- The swinging arm of a small pneumatic clamp presses sheet metal down. Measure from the pivot axis, with the arm level and pointing forward.
- Pivot: a 5 mm dowel that turns with the arm, in a body slot 10.2 mm wide.
- Drive: a link on a fixed 4 mm pin, 10.5 above the pivot. The link is 4.9 thick with ends of 5 mm radius. It points rearward and swings from 26.5° below level to 24° above.
- Customer's block: M5 screw 36 ahead, 4 mm dowels at 28 and 44, on a face level with the pivot.
- With no work in place, the arm must come to rest on the body's lip, 4.6 below the pivot and up to 6 ahead of it.
- Worst load: 694 N upward at the screw, so 2.38 kN at the link's pin.
- Dry dust; 1,500 a year.

Holding 694 N at 36 mm is 25 Nm, so the arm is steel: 42CrMo4, bought quenched and tempered, then milled, reamed and blackened. Nothing is hardened afterwards, so the reamed holes stay true.

The section is 10 x 15 mm, and the arm ends 50 mm out, 6 mm past the outer dowel. A heel 4.5 mm deep reaches 8 mm forward and lands on the body's lip. A 3.5 mm radius joins it to the clamping face. The section there sees up to about 72 MPa.

The link runs in a 5 mm slot that leaves 2.5 mm cheeks for its pin. The slot's floor slopes at 25° to clear the link's lowest swing, and runs out in the cutter's 20 mm radius. It leaves 1.3 mm of steel over the pivot hole. Both pin holes are reamed 0.02 mm under size for a press fit.

CAD program (FreeCAD, mm):

```python
"""Arm."""

import math
import FreeCAD as App
import Part
from FreeCAD import Vector

edge_break = 0.3
pin_press = 0.02
eye_r = 5
link_slot = 5
pivot_pin_d = 5
pivot_hole = pivot_pin_d - pin_press  # stock reamer 4.98
knee_pin_d = 4
knee_hole = knee_pin_d - pin_press  # stock reamer 3.98
crank = 10.5
arm_l, arm_h, arm_w = 50, 15, 10
heel_l, heel_h, heel_r = 8, 4.5, 3.5
dowel_d, dowel_radii = 4, (28, 44)  # H7, for ISO 8734 dowels
block_screw_d, block_screw_radius = 5.5, 36  # clears M5
pocket_start, pocket_r = 16, 20  # the link's slot runs out in its cutter's radius
pocket_floor, pocket_slope = 3.8, 25  # above the pivot and under the link's lowest swing

slope = math.radians(pocket_slope)
along = Vector(math.cos(slope), 0, -math.sin(slope))
up = Vector(-along.z, 0, along.x)


def pocket_centres():
    """Where the link slot's cutter starts and ends, in the arm's side view."""
    mouth = Vector(-pocket_start, 0, arm_h)
    rise = pocket_floor + pocket_r - mouth.dot(up)
    start = mouth + up * rise + along * math.sqrt(pocket_r**2 - rise**2)
    return start, up * (pocket_floor + pocket_r) + along * eye_r


def rim(part, d, z):
    """The circular edge of diameter d at height z."""
    circles = [e for e in part.Edges if isinstance(e.Curve, Part.Circle)]
    return [e for e in circles if abs(e.Curve.Radius - d / 2) < 1e-4 and abs(e.Curve.Center.z - z) < 1e-4]


def side_edges(part):
    return [e for e in part.Edges if abs(abs(e.CenterOfMass.y) - arm_w / 2) < 1e-4]


start, end = pocket_centres()
outline = [(-arm_l, 0), (-heel_l, 0), (-heel_l, -heel_h), (eye_r, -heel_h), (eye_r, arm_h), (-arm_l, arm_h), (-arm_l, 0)]
side = Part.Face(Part.makePolygon([Vector(x, -arm_w / 2, z) for x, z in outline]))
arm = side.extrude(Vector(0, arm_w, 0))
eye_corners = [Vector(eye_r, 0, -heel_h), Vector(eye_r, 0, arm_h)]
arm = arm.makeFillet(eye_r, [e for e in arm.Edges for p in eye_corners if e.CenterOfMass.distanceToPoint(p) < 1e-4])
heel_corner = Vector(-heel_l, 0, 0)
arm = arm.makeFillet(heel_r, [e for e in arm.Edges if e.CenterOfMass.distanceToPoint(heel_corner) < 1e-4])

# Pivot and knee pin, both pressed in
for d, z in ((pivot_hole, 0), (knee_hole, crank)):
    arm = arm.cut(Part.makeCylinder(d / 2, arm_w, Vector(0, -arm_w / 2, z), Vector(0, 1, 0)))
arm = arm.makeChamfer(edge_break, side_edges(arm))

# Slot for the link
across, ahead = up * pocket_r, along * pocket_r
slot = Part.Wire([
    Part.Arc(start + across, start - ahead, start - across).toShape(),
    Part.LineSegment(start - across, end - across).toShape(),
    Part.Arc(end - across, end + ahead, end + across).toShape(),
    Part.LineSegment(end + across, start + across).toShape(),
])
slot.translate(Vector(0, -link_slot / 2, 0))
arm = arm.cut(Part.Face(slot).extrude(Vector(0, link_slot, 0)))

# Holes for the user's contour block
for radius in dowel_radii:
    arm = arm.cut(Part.makeCylinder(dowel_d / 2, arm_h, Vector(-radius, 0, 0)))
arm = arm.cut(Part.makeCylinder(block_screw_d / 2, arm_h, Vector(-block_screw_radius, 0, 0)))
arm = arm.makeChamfer(edge_break, [e for d in (dowel_d, block_screw_d) for z in (0, arm_h) for e in rim(arm, d, z)])

result = arm
Part.show(result)
```
